On each end face of a servo motor's stator we need a part that guides the coil ends and keeps them off bare metal.

The stack has a 40.2 mm bore and twelve teeth 5.5 mm wide, with slots from 21.5 to 32 mm from the axis. Slot film 0.25 mm thick stands out 3 mm. Each tooth gets 46 turns of 0.63 mm wire, wound by needle through 2.4 mm slot mouths, and the coil ends rise 10.5 mm. A wedge later slides endwise into each slot, its foot within about 23 mm of the axis, and must find its way free.

A bearing 40 mm across passes through the middle. The housing round the part is 69.6 mm across, and a bearing boss stands 13 mm from the stack. At the rear end a wiring ring rests on this part and is located by it.

Heat: up to 130 °C, and resin impregnation. 40,000 a year.

The part must hold its shape under winding tension and heat, so I mould it in PPS-GF40. One design serves both ends.

A 1.6 mm cheek lies on the stack. On each tooth a saddle 5.2 mm wide ends in a 2.6 mm radius, so the wire bends round a curve and not over the iron's corner. Its flanks rise 3.4 mm and carry the turns past the film's ends. The saddles are hollow underneath, which keeps the walls even.

Two walls that reach 12 mm from the stack enclose the coil ends, which rise 10.5 mm. The outer one is 68.6 mm across and clears the housing by at least 0.5 mm. The inner one starts at 40.4 mm, so the bearing passes. Slits in it, 2.4 mm wide at the root and opening upward, admit the needle and locate the wiring ring.

Small ribs 1.1 mm thick on the saddles hold the turns back from the wedge's path. The two walls and these ribs have draft toward the open side.

CAD program (CadQuery, mm):

```python
"""End insulator. Lies on an end of the stack: a round saddle on each tooth, which carries the turns over the liners' ends, and two walls that keep them from the rotor and the housing."""

import math
import cadquery as cq

DRAFT = 1
SLOTS = 12
BORE_D = 40.2  # lets the front bearing pass
TOOTH_W, TIP_U, YOKE_U = 5.5, 21.5, 32  # _U: from the axis, along the middle of a tooth
MOUTH_W, SLOT_R, APEX_R = 2.4, 0.8, 7
LINER_T, LINER_OUT = 0.25, 3
CHEEK_T, GUARD_T, GUARD_H, GUARD_OD, GUARD_DRAFT = 1.6, 1.2, 12, 68.6, 0.75
LINER_PLAY = 0.15  # round the liners, in the insulators
FENCE_T, FENCE_H = 1.1, 8.5  # ribs that keep the turns off the wedge's way
WEDGE_T = 1
WEDGE_PLAY = 0.1
COIL_U = TIP_U + LINER_T + WEDGE_T + WEDGE_PLAY


def slope(degrees):
    return math.tan(math.radians(degrees))


HALF_PITCH = 180 / SLOTS


def slot_corners(inset=0):
    """A slot that lies along X, from its mouth round one side to its apex, as (x, y, fillet)."""
    c, s = math.cos(math.radians(HALF_PITCH)), math.sin(math.radians(HALF_PITCH))
    tip, yoke, side = TIP_U + inset, YOKE_U - inset, TOOTH_W / 2 + inset
    return [(tip / c, 0, 0), *((u * c + side * s, side * c - u * s, SLOT_R - inset) for u in (tip, yoke)), (yoke / c, 0, APEX_R - inset)]


def slot_section(inset=0):
    half = slot_corners(inset)
    corners = half + [(x, -y, r) for x, y, r in half[2:0:-1]]
    section = cq.Sketch().polygon([c[:2] for c in corners + corners[:1]])
    for x, y, r in corners[1:]:
        section = section.reset().vertices(cq.selectors.NearestToPointSelector((x, y, 0))).fillet(r)
    return section.reset()


def around(piece, start=0):
    """The piece, once per slot, round the axis."""
    return cq.Workplane("XY").polarArray(0, start, 360, SLOTS).eachpoint(lambda loc: piece.val().moved(loc))


lean = GUARD_H * slope(GUARD_DRAFT)
bore, rim, tooth = BORE_D / 2 + 0.1, GUARD_OD / 2, TOOTH_W - 2 * LINER_PLAY
crown = LINER_OUT + LINER_T + LINER_PLAY

insulator = cq.Workplane("XY").circle(rim).circle(bore).extrude(CHEEK_T)
for inner, outer in ((bore, TIP_U), (rim - GUARD_T, rim)):
    wall = (
        cq.Workplane("XZ")
        .polyline([(inner, CHEEK_T), (outer, CHEEK_T), (outer - lean, GUARD_H), (inner + lean, GUARD_H)])
        .close()
        .revolve(360, (0, 0, 0), (0, 1, 0))
    )
    insulator = insulator.union(wall)

fences = (
    cq.Workplane("XY", origin=((TIP_U - 0.6 + COIL_U) / 2, 0, crown))
    .pushPoints([(0, -(tooth - FENCE_T - 0.2) / 2), (0, (tooth - FENCE_T - 0.2) / 2)])
    .rect(COIL_U - TIP_U + 0.6, FENCE_T)
    .extrude(FENCE_H - crown, taper=GUARD_DRAFT)
)
saddle = (
    cq.Workplane("YZ", origin=(TIP_U - 0.6, 0, 0))
    .moveTo(-tooth / 2, CHEEK_T)
    .lineTo(tooth / 2, CHEEK_T)
    .lineTo(tooth / 2, crown)
    .threePointArc((0, crown + tooth / 2), (-tooth / 2, crown))
    .close()
    .extrude(rim - TIP_U - 0.1)
    .union(fences)
)
pocket = (
    cq.Workplane("XY", origin=(TIP_U + 0.5, 0, 0))
    .rect(YOKE_U - TIP_U, tooth - 2 * GUARD_T, centered=(False, True))
    .extrude(crown + tooth / 2 - GUARD_T, taper=DRAFT)
    .faces(">Z")
    .edges("|X")
    .fillet(GUARD_T)
)
mouth_top = MOUTH_W / 2 + GUARD_H * slope(DRAFT)
mouth = (
    cq.Workplane("YZ", origin=(bore - 1, 0, 0))
    .polyline([(-MOUTH_W / 2, 0), (MOUTH_W / 2, 0), (mouth_top, GUARD_H), (-mouth_top, GUARD_H)])
    .close()
    .extrude(4)
)
slot = cq.Workplane("XY").placeSketch(slot_section(-LINER_PLAY)).extrude(CHEEK_T)

result = (
    insulator.union(around(saddle))
    .cut(around(pocket))
    .cut(around(mouth, HALF_PITCH))
    .cut(around(slot, HALF_PITCH))
)
```
